Two of these cut grass, brambles and thin shoots under a mower, each swinging freely on a 24 mm bush, 195 mm from the axis of a disc that turns at 3,000 rpm, clockwise from above. The bush leaves 6.2 mm of height below the disc, whose rim has a radius of 220 mm; the tips must sweep a 650 mm circle, and a knife that hits a stump must be able to fold right in under the disc, past screw heads that reach 47 mm from the axis. It works in sand and stones and wears out, so besides the 1,000 a year for new machines there are spares.

Sand decides the material: wear plate of 450 HB arrives hard, so the knife is laser cut and ground with no heat treatment after it. It's 5 mm thick, which leaves 1.2 mm of float on the bush, and the hole is 24.8 mm so that grit doesn't jam it.

At 50 mm width the outer corner sets the circle: the knife reaches 129 mm from its pivot, and √(324² + 25²) = 325 mm. Folded in, its corners stay 195 − 131 = 64 mm from the axis, clear of the screws by 17 mm. The inner end is a half circle about the pivot.

It weighs 0.25 kg and pulls with 0.25 × 0.252 × 314² = 6.2 kN. Beside the hole, 25.2 × 5 mm of steel carries that at 49 N/mm².

Only the leading edge is ground, at 25 degrees, from 30 mm outward, just outside the disc's rim. The sharp line lies on the underside, at the set cutting height.

The model, in FreeCAD:

```python
"""Knife."""

import FreeCAD as App
import Part
from FreeCAD import Vector
from math import radians, sqrt, tan

CUT_WIDTH = 650
KNIFE_T = 5
KNIFE_W = 50
KNIFE_AT = 195
KNIFE_BUSH = 24
KNIFE_BEVEL = 25
KNIFE_LONG = round(sqrt((CUT_WIDTH / 2) ** 2 - (KNIFE_W / 2) ** 2) - KNIFE_AT)
KNIFE_EDGE_FROM = 30


def make_knife():
    w = KNIFE_W / 2
    outline = Part.Wire([
        Part.Arc(Vector(0, w, 0), Vector(-w, 0, 0), Vector(0, -w, 0)).toShape(),
        Part.LineSegment(Vector(0, -w, 0), Vector(KNIFE_LONG, -w, 0)).toShape(),
        Part.LineSegment(Vector(KNIFE_LONG, -w, 0), Vector(KNIFE_LONG, w, 0)).toShape(),
        Part.LineSegment(Vector(KNIFE_LONG, w, 0), Vector(0, w, 0)).toShape(),
    ])
    part = Part.Face(outline).extrude(Vector(0, 0, KNIFE_T))
    part = part.cut(Part.makeCylinder(KNIFE_BUSH / 2 + 0.4, KNIFE_T))
    # the leading edge's bevel
    bevel = Part.makePolygon([
        Vector(KNIFE_EDGE_FROM, -w, 0),
        Vector(KNIFE_EDGE_FROM, KNIFE_T / tan(radians(KNIFE_BEVEL)) - w, KNIFE_T),
        Vector(KNIFE_EDGE_FROM, -w, KNIFE_T),
        Vector(KNIFE_EDGE_FROM, -w, 0),
    ])
    return part.cut(Part.Face(bevel).extrude(Vector(KNIFE_LONG, 0, 0)))


result = make_knife()
Part.show(result)
```
